Owners should see how full the filter is without opening it. Its top has an opening for this, and you are to fill it.

The top is a polypropylene moulding, 2 mm thick, with a flat face that slopes 4.5 degrees down to the rear. Datum: in the plane of that face, midway across and 1 mm ahead of its front edge. The opening is 208 mm wide and runs from 9 to 127.5 mm behind the datum, with corner radii of 28 mm in front and 33 mm behind. The machine's clear lid lies close above, only 2.5 mm over the face just outside the opening's rear corners, so keep the piece low over the face. The lid has two air holes, 69 mm to each side of the middle and 14.5 mm behind the datum. In front, the pump's outlet ring stands 20.5 mm ahead of the datum and rises higher than the face.

When the machine is lowered into the pool, air trapped in the filter must escape at the highest point. The piece is hosed with the rest of the filter and sometimes dropped on tiles. It is fitted once, by hand, from above. 20,000 a year.

Clear and hard to break points to polycarbonate, moulded 2.4 mm thick. The pane laps the edge of the opening by 3.5 mm all round and lies on the face, so it can't fall in. At full thickness its two rear corners would come within about 0.1 mm of the lid, which is less than the mouldings vary, so the lid could land on them. A flat bevel across each of these corners takes the upper edge down by 0.8 mm and runs out 8 mm further in; that leaves about 0.8 mm.

A rim 4 mm deep drops into the opening and centres it. Six barbs on the rim, three in front and three behind, each 12 mm wide, snap under the 2 mm wall and stand 0.85 mm past its edge. The mould reaches the barbs through slots in the pane right above them, so there are no slides. The top's own edge covers those slots from below.

Because the face falls to the rear, air gathers in front. Two 4 mm holes there, 15 mm behind the datum, let it out.

A tongue about 90 mm wide runs forward from the pane. The plastic enters at its end, away from the part that is looked through.

The part in CadQuery (millimetres):

```python
"""Basket window."""

import math
import cadquery as cq

DRAFT = 1.0
LID_VENT = (69, 40)
BASKET_WALL = 2
PANE_T, PANE_RIM_H, PANE_BARBS, PANE_BARB, PANE_BARB_W = 2.4, 4, (-60, 0, 60), 1, 12
PANE_BEVEL = (0.8, 8)  # down at the edge, and how far in it runs out
PANE_VENT, PANE_VENT_D = (LID_VENT[0], 15), 4  # at the pane's high edge, under the lid's vents: they let the air out of the filter
DOME = (112, 25.5, 160)  # half width, front, rear


def lean(height, degrees=DRAFT):
    return abs(height) * math.tan(math.radians(degrees))


def window_plan():
    """The front and the rear corner (x, y, radius) of the window's +x half."""
    x, front, rear = DOME
    return (x - 8, 9, 28), (x - 8, rear - front - 7, 33)


def outline(plane, inset):
    """The window's outline on a workplane, drawn in by inset."""
    (x, front, r1), (_, rear, r2) = window_plan()
    x, front, rear = x - inset, front + inset, rear - inset
    r1, r2 = r1 - inset, r2 - inset
    return (
        plane.moveTo(r1 - x, front)
        .lineTo(x - r1, front)
        .tangentArcPoint((x, front + r1), relative=False)
        .lineTo(x, rear - r2)
        .tangentArcPoint((x - r2, rear), relative=False)
        .lineTo(r2 - x, rear)
        .tangentArcPoint((-x, rear - r2), relative=False)
        .lineTo(-x, front + r1)
        .tangentArcPoint((r1 - x, front), relative=False)
        .close()
    )


def rim(inset, draft):
    """The outline from the rim's lower edge up to the pane, drafted toward the lower edge."""
    lower = outline(cq.Workplane("XY", origin=(0, 0, -PANE_RIM_H)), inset + lean(PANE_RIM_H, draft))
    return outline(lower.workplane(offset=PANE_RIM_H), inset).loft(ruled=True)


def along_pane(section):
    """A section (outward from the window's opening, z) at each barb of the front and the rear edge."""
    edges = ((window_plan()[0][1], -1), (window_plan()[1][1], 1))
    bars = cq.Workplane("XY")
    for x in PANE_BARBS:
        for y, out in edges:
            bars = bars.union(
                cq.Workplane("YZ", origin=(x, 0, 0))
                .polyline([(y + out * u, z) for u, z in section])
                .close()
                .extrude(PANE_BARB_W / 2, both=True)
            )
    return bars


def barb_windows():
    """The mould reaches through these to the barbs; the basket top covers them from below."""
    return along_pane([(-0.25, -BASKET_WALL - 0.1), (PANE_BARB + 0.2, -BASKET_WALL - 0.1), (PANE_BARB + 0.4, PANE_T), (-0.35, PANE_T)])


def corner_bevel():
    """What is cut off the pane's upper edge at a rear corner, where the lid lies closest."""
    (x, y, r), (down, run) = window_plan()[1], PANE_BEVEL
    edge = r + 3.5  # of the pane, from the middle of the corner's arc
    wedge = [(edge - 2 * run, PANE_T + down), (edge + run, PANE_T - 2 * down), (edge + run, PANE_T + down)]
    return (
        cq.Workplane("XZ")
        .polyline(wedge)
        .close()
        .extrude(30, both=True)
        .rotate((0, 0, 0), (0, 0, 1), 45)
        .translate((x - r, y - r, 0))
    )


hold, tip = -BASKET_WALL - 0.1, PANE_BARB - 0.15
tab = (
    cq.Workplane("XY")
    .polyline([(46, 10), (42, -18), (-42, -18), (-46, 10)])
    .close()
    .extrude(PANE_T)
    .edges("|Z and <Y")
    .fillet(9)
)
vents = (
    cq.Workplane("XY")
    .pushPoints([PANE_VENT, (-PANE_VENT[0], PANE_VENT[1])])
    .circle(PANE_VENT_D / 2)
    .extrude(PANE_T)
)
bevel = corner_bevel()

window = (
    outline(cq.Workplane("XY"), -3.5)
    .extrude(PANE_T)
    .union(tab)
    .union(rim(0.15, DRAFT).cut(rim(1.8, -DRAFT)))
    .union(along_pane([(-1, hold), (tip, hold), (tip, hold - 0.4), (-0.3, -PANE_RIM_H), (-1, -PANE_RIM_H)]))
    .cut(barb_windows())
    .cut(bevel)
    .cut(bevel.mirror("YZ"))
    .cut(vents)
)

result = window
```
